Design the lid over a battery bay, 100 a year, for outdoor use in rain and slurry.

Datum: the roof's top face, x = 0 on the centreline, y toward the hinges. The opening spans x ±202 and ends at y 165. At y −71 the roof breaks into a 27° downward slope; the opening runs 100 mm down it, narrowing to x ±170. A rubber seal lies within 14 mm outside the opening and must be squeezed to 15 mm high.

Two friction hinges of 2 N m each sit on top of the lid, with M4 screws at x ±149 and ±171, y 155. Their axis is at y 200, 19 mm up; their knuckles begin at y 194. The lid opens 100° and must stay where it is left.

It carries a 19 mm quarter-turn lock on the centreline, 50 mm down the slope, and a 22 mm signal lamp at x 184, y 118.

The lid must follow the roof's break, stay light and keep water off the seal. One piece of 2 mm 5052 sheet, laser cut and folded, does all three, with an orange powder coat.

A 27° crease runs parallel to the roof's ridge, so the underside stays 15 mm from roof and slope alike and the seal is squeezed evenly. The lid is 488 mm wide over its skirts and narrows to 380 mm at the front, which covers the seal all round.

Skirts turned down on every edge stiffen the thin sheet. They end 3 mm above the roof, outside the seal, and shed splashes. A 22 mm notch in the front skirt gives a finger hold.

The sheet weighs about 1.1 kg with its centre some 200 mm from the hinges. That is about 2.1 N m. The lock with its cam, 0.07 kg at 320 mm, and the lamp bring it to about 2.4 N m against the hinges' 4 N m, so the lid stays put. Holes are 19.3 mm for the lock, 22.3 mm for the lamp and 4.5 mm for the screws.

The model, in CadQuery:

```python
"""Lamp hatch. Heights run from the ground: the roof's top face is at z = 515, and ROOF_Z is its underside."""

from math import radians, tan, sin, cos
import cadquery as cq

SIDES = (-1, 1)
SKIN, SKIN_R = 2, 2
WALL_MID = 218
ROOF_Z = 513
SLOPE_Z = 438
SLOPE = 27
RIDGE_Y = -WALL_MID + (ROOF_Z - SLOPE_Z) / tan(radians(SLOPE))
HATCH_LIFT, HATCH_X, HATCH_BACK, HATCH_FRONT_X, HATCH_SLOPE, HATCH_SKIRT = 17, 240, 188, 186, 123, 10
HATCH_Z = ROOF_Z + HATCH_LIFT
HATCH_CREASE = RIDGE_Y - HATCH_LIFT * tan(radians(SLOPE / 2))
HINGE_X = 160
HINGE_PITCH = 22
HINGE_LEAF_Y = 155
LOCK_AT = 54
LAMP_AT = (184, 118)


def prism(points, height, plane, holes=()):
    """Extrudes an outline, less its round holes (x, y, d), from the plane."""
    sheet = cq.Workplane(plane).polyline(points).close()
    for x, y, d in holes:
        sheet = sheet.moveTo(x, y).circle(d / 2)
    return sheet.extrude(height)


def flange(plane, a, b, angle, t=SKIN, r=SKIN_R):
    """Bends the sheet down along the edge a to b of an anticlockwise panel; gives the bend and the next panel's plane, with x from b to a."""
    a, b, up = plane.toWorldCoords(a), plane.toWorldCoords(b), plane.zDir
    along = (b - a).normalized()
    out = along.cross(up)
    bend = (
        cq.Workplane(cq.Plane(origin=a - up * r, xDir=along, normal=out))
        .moveTo(0, r)
        .rect((b - a).Length, t, centered=False)
        .revolve(angle, (0, 0, 0), (1, 0, 0))
    )
    turned = up * cos(radians(angle)) + out * sin(radians(angle))
    return bend, cq.Plane(origin=b - up * r + turned * r, xDir=a - b, normal=turned)


def skirt(plane, a, b, cut_a=0, cut_b=0, notch=0):
    a, b = cq.Vector(a), cq.Vector(b)
    way = (b - a).normalized()
    length = (b - a).Length - 2
    bend, side = flange(plane, a + way, b - way, 90)
    sheet = prism([(0, 0), (length, 0), (length - cut_a, HATCH_SKIRT), (cut_b, HATCH_SKIRT)], SKIN, side)
    if notch:
        grip = cq.Sketch().rect(2 * notch, 2 * (HATCH_SKIRT - 2)).vertices().fillet(3)
        sheet = sheet.cut(cq.Workplane(side).center(length / 2, HATCH_SKIRT).placeSketch(grip).extrude(SKIN))
    return bend.union(sheet)


lamp = True

top, setback = cq.Plane.XY(origin=(0, 0, HATCH_Z)), SKIN_R * tan(radians(SLOPE / 2))
crease = HATCH_CREASE + setback
holes = [(s * HINGE_X + i * HINGE_PITCH / 2, HINGE_LEAF_Y, 4.5) for s in SIDES for i in SIDES] + [(*LAMP_AT, 22.3)] * lamp

panel = [(-HATCH_X, crease), (HATCH_X, crease), (HATCH_X, HATCH_BACK), (-HATCH_X, HATCH_BACK)]
bend, nose = flange(top, panel[0], panel[1], SLOPE)
corners = [(0, 0), (2 * HATCH_X, 0), (HATCH_X + HATCH_FRONT_X, HATCH_SLOPE), (HATCH_X - HATCH_FRONT_X, HATCH_SLOPE)]
way = (cq.Vector(corners[2]) - cq.Vector(corners[1])).normalized() * 2

result = (
    prism(panel, SKIN, top, holes)
    .union(skirt(top, panel[1], panel[2], cut_a=2))
    .union(skirt(top, panel[2], panel[3]))
    .union(skirt(top, panel[3], panel[0], cut_b=2))
    .union(bend)
    .union(prism(corners, SKIN, nose, [(HATCH_X, LOCK_AT - setback, 19.3)]))
    .union(skirt(nose, cq.Vector(corners[1]) + way, corners[2], cut_a=3))
    .union(skirt(nose, corners[2], corners[3], notch=11))
    .union(skirt(nose, corners[3], (-way.x, way.y), cut_b=3))
)
```
